A spraying drone needs a light tray that closes its electronics bay from below against mist and hosing; we build 500 a year. Heights count from the underside of the flat metal frame plate above it, x across, y along.

- The plate is 3 mm thick and lies inside the tray's walls. Its edges lie 133.5 mm from the centre at 0 degrees, 142.5 at 45, 141.5 at 70 and 130.5 at 90, mirrored.
- The cover's rim hangs to 2 mm above that plane. Its inner faces lie 139 mm from the centre at 0 degrees, 148 at 45, 147 at 70 and 136 at 90, mirrored. Foam tape 2 mm thick seals between.
- Four rubber arm seals on the diagonals, 66.4 mm wide at the foot, start 2.1 mm up, both before they are squeezed.
- M3 fixing points at (±50, ±108) and (±50, ±18).
- Metal feet up to 11 mm wide and 2 mm high, or screw heads, bear on the plate at (±80.3, ±112.1), (±112.1, ±80.3), (±61.9, ±93.7), (±93.7, ±61.9), (±62, ±61.9) and (±112.1, ±43.5). They must not clamp the tray.
- Cable grommets for 12 mm holes at (±100, 0) and (±26, -120).

It carries no flight load and stands in sunlight.

With no flight load and 500 a year, a vacuum-formed tray is enough: one simple tool, then drilling and routing. ASA stands sunlight without paint.

The sheet is 1.5 mm. The metal feet are 2 mm high, so 0.5 mm stays free and the landing gear's bolts never squeeze plastic, which would creep and let them loosen. For the same reason every foot and screw head gets a 12 mm hole. Only the eight M3 screws hold the tray, through 3.4 mm holes.

The walls rise to 14.5 mm overall and lean outwards by 3 degrees, so the part lifts off the tool. Near the cover's rim they stand about 1.5 mm inside it, which squeezes the 2 mm tape. Outer edges are rounded to 3.5 mm.

Four notches, 65.6 mm wide and open at the top, take the arm seals and squeeze them by up to 0.4 mm at each side and at the foot. The grommet holes are 12 mm too, so one drill makes all 28 large holes.

The sheet alone would not keep out a hose. The 24 holes for feet and screw heads stay partly open, and at the eight outer ones the sheet overlaps the plate by only 0.5 mm between hole and plate edge, so water would get past that edge into the bay. An unbroken bead of neutral-cure silicone therefore fills the gap of about 2 mm between the plate's edge and the tray's wall, all the way round; it shuts off all 24 holes and clamps nothing. It is 2 mm high, which keeps it just under the arm seals. It goes in once the eight M3 screws are tight and before the arms' clamps, whose lower halves reach over the plate's edge. To change the tray, take those clamps off and cut the bead.

The model, in CadQuery:

```python
"""Lower shell. Here z counts from the plane of the arms, 25 mm above the underside of the frame plate."""

import math
import cadquery as cq


def sin(angle):
    return math.sin(math.radians(angle))


def cos(angle):
    return math.cos(math.radians(angle))


def tan(angle):
    return math.tan(math.radians(angle))


def polar(radius, angle, across=0):
    return radius * cos(angle) - across * sin(angle), radius * sin(angle) + across * cos(angle)


def four(x, y):
    return [(x, y), (-x, y), (-x, -y), (x, -y)]


CLEAR = {3: 3.4, 4: 4.5, 5: 5.5, 6: 6.6}
ARM_ANGLES = (45, 135, 225, 315)  # rear right, rear left, front left, front right
BODY_SIDES = ((0, 141), (45, 150), (70, 149), (90, 138))  # direction and distance of the cover's outer walls at its rim
BODY_DRAFT = 3
PLATE_T = 3
PLATE_GAP = 44
PLATE_Z = PLATE_GAP / 2 + PLATE_T
CANOPY_RIM = -23
NOTCH_W, NOTCH_TOP, NOTCH_DRAFT = 64, 23, 1
NOTCH_MOUTH = NOTCH_W + 2 * (NOTCH_TOP - CANOPY_RIM) * tan(NOTCH_DRAFT)
SHELL_WALL, SHELL_TOP, SHELL_INSET, SHELL_ROUND, SHELL_NOTCH = 1.5, -12, 3, 3.5, -22.5
FLOOR_Z = -PLATE_Z - SHELL_WALL
SEAT_R = 123
SEAT_BOLT_X = 13
SEAT_BOLT_Y = 22.5
SEAT_HOLES = [(sx * SEAT_BOLT_X, sy * SEAT_BOLT_Y) for sx in (1, -1) for sy in (1, -1)]
SEAT_BOLTS = [polar(SEAT_R + x, a, y) for a in ARM_ANGLES for x, y in SEAT_HOLES]
POST_AT = four(50, 108)
OUTER_BOLT, INNER_BOLT = (polar(SEAT_R + x, 45, -SEAT_BOLT_Y) for x in (SEAT_BOLT_X, -SEAT_BOLT_X))  # the two that also hold a leg socket
SIDE_SPACERS = four(OUTER_BOLT[0], 2 * INNER_BOLT[1] - OUTER_BOLT[1])
TOE_BOLTS = four(62, INNER_BOLT[1])  # they hold down the long toes of the leg sockets
LEAD_HOLES, SIDE_HOLES, GROMMET_HOLE = [(-26, -120), (26, -120)], [(-100, 0), (100, 0)], 12
BOARD_AT = four(50, 18)


def all_round(sides):
    """The sides of one quarter, mirrored into all four."""
    return sorted({(a % 360, d) for angle, d in sides for a in (angle, 180 - angle, 180 + angle, -angle)})


def outline(sides):
    """The corners where each side meets the next."""
    return [
        polar(d, a, (e - d * cos(b - a)) / sin(b - a))
        for (a, d), (b, e) in zip(sides, sides[1:] + sides[:1])
    ]


NOTCH_R = dict(BODY_SIDES)[45]


def shell_form(inset):
    """The rounded tray that lies inset inside the shell's outer faces."""
    rim = [(a, d - SHELL_INSET - inset / cos(BODY_DRAFT)) for a, d in all_round(BODY_SIDES)]
    return (
        cq.Workplane("XY", origin=(0, 0, SHELL_TOP))
        .polyline(outline(rim))
        .close()
        .extrude(FLOOR_Z + inset - SHELL_TOP, taper=BODY_DRAFT)
        .edges("not >Z")
        .fillet(SHELL_ROUND - inset)
    )


SHELL_HOLES = {CLEAR[3]: POST_AT + BOARD_AT, GROMMET_HOLE: SEAT_BOLTS + TOE_BOLTS + SIDE_SPACERS + LEAD_HOLES + SIDE_HOLES}  # the frame's bolts clamp no plastic; a silicone bead round the plate's edge stops the water that these holes let in

notches = (
    cq.Workplane("XY", origin=(0, 0, SHELL_NOTCH))
    .polarArray(NOTCH_R, 45, 360, 4)
    .rect(20, NOTCH_MOUTH)
    .extrude(30)
)

shell = shell_form(0).cut(shell_form(SHELL_WALL)).cut(notches)
for d, places in SHELL_HOLES.items():
    shell = shell.copyWorkplane(cq.Workplane("XY")).pushPoints(places).hole(d)

result = shell
```
